This is the pressure wall round a paper oil filter, welded upright onto a 372 mm base disc. Heights count from that disc: the cartridge is 300 mm in diameter and 500 mm tall, and a lid must press on its end. The lid has a 348 mm spigot from 500 to 508 mm that carries an O-ring of 5 mm cord, a 355.2 mm pilot up to 513 mm, and a 372 mm flange above. A central tie rod holds the lid down, so no end load reaches the wall. Oil normally stands at 1.5 bar, and the clogging gauge reads to 4 bar. Each machine has two, which makes 120 a year.

With the tie rod taking the end load, the wall only has to resist hoop tension. Mild steel sheet 2 mm thick sees 0.4 MPa x 178 mm / 2 mm = 36 MPa even at the gauge's full 4 bar. I cut a plain rectangle by laser, mill a bevel along its upper edge, roll it and weld one seam.

The bore is 356 mm. It clears the lid's pilot by 0.8 mm and leaves a 4 mm gap at the spigot, which squeezes the 5 mm O-ring by a fifth. The seam must be smooth inside near the top, or the ring will leak there. The ring also needs a lead-in: on its spigot it is 358 mm across, 1 mm proud of the bore all round, and a square upper edge could cut it each time the lid goes on. That inside edge therefore has a smooth bevel 1.2 mm deep and 3.5 mm high, which opens the mouth to 358.4 mm and ends at 508.5 mm, just above the ring. The 0.8 mm of wall left at the very top lies above the seal and carries no pressure. Round the cartridge 28 mm remains for the incoming oil.

The height is 512 mm, 1 mm short of the lid's flange, so the lid bears on the cartridge and not on the can. The outside diameter of 360 mm leaves a 6 mm ledge on the base for the weld.

The model, in OpenSCAD:

```openscad
// Filter can.

$fn = 360;

SHEET = 2;
FILTER_D = 360;
CAN_H = 512;
LEAD_W = 1.2;  // bevel that leads the lid's O-ring in
LEAD_H = 3.5;
eps = 0.01;

module filter_can() {
    difference() {
        cylinder(d = FILTER_D, h = CAN_H);
        translate([0, 0, -eps])
            cylinder(d = FILTER_D - 2 * SHEET, h = CAN_H + 2 * eps);
        translate([0, 0, CAN_H - LEAD_H])
            cylinder(d1 = FILTER_D - 2 * SHEET, d2 = FILTER_D - 2 * SHEET + 2 * LEAD_W, h = LEAD_H + eps);
    }
}

filter_can();
```
